Above and below the window of a glovebox, the 3 mm stainless front wall is only a strip about 70 mm high, which must stay straight so that the window's gasket seals. Along each strip, centred 434 mm from the window's middle, this part carries eleven M6 weld studs at 100 mm pitch with collars 7.5 mm across, and it stops the clamping frame 14 mm off the wall, which is the 10 mm pane plus 4 mm of squeezed gasket. The pane's edge is 426 mm from the middle, the frame's folded edge 447 mm, and similar stops at the sides begin 567 mm from the middle; at 20 mbar each stud is pulled with 43 N, and 600 parts are needed a year.

Three jobs fall to one piece here: stiffener, stud carrier and stop. A flat bar on edge does all three. It is stainless 304, 14 x 8 mm, sawn to length and welded to the wall, which is of the same steel and is coated together with it.

Its 14 mm height is the stop itself, so the gasket's squeeze does not depend on how hard the nuts are turned. Its 8 mm width just carries the 7.5 mm collars. It also leaves 4 mm to the pane.

On edge, the bar has 8 x 14³ / 12 = 1830 mm⁴ against bending away from the wall. The bare strip has 70 x 3³ / 12 = 158, so the bar alone is nearly twelve times as stiff.

Because the studs stand on the bar, no hole goes through the gas-tight wall. The bar is 1104 mm long, which takes it 52 mm past the last studs and leaves 15 mm to the side stops.

CAD program (CadQuery, mm):

```python
"""Window bar."""

import cadquery as cq

WINDOW_W = 1074
PANE_T = 10
PANE_GASKET = 4
PANE_FACE = PANE_GASKET + PANE_T
WINDOW_BAR_T, WINDOW_BAR_OVER = 8, 15

side = WINDOW_W

result = cq.Workplane("XY").box(
    side + 2 * WINDOW_BAR_OVER, WINDOW_BAR_T, PANE_FACE, centered=(True, True, False)
)
```
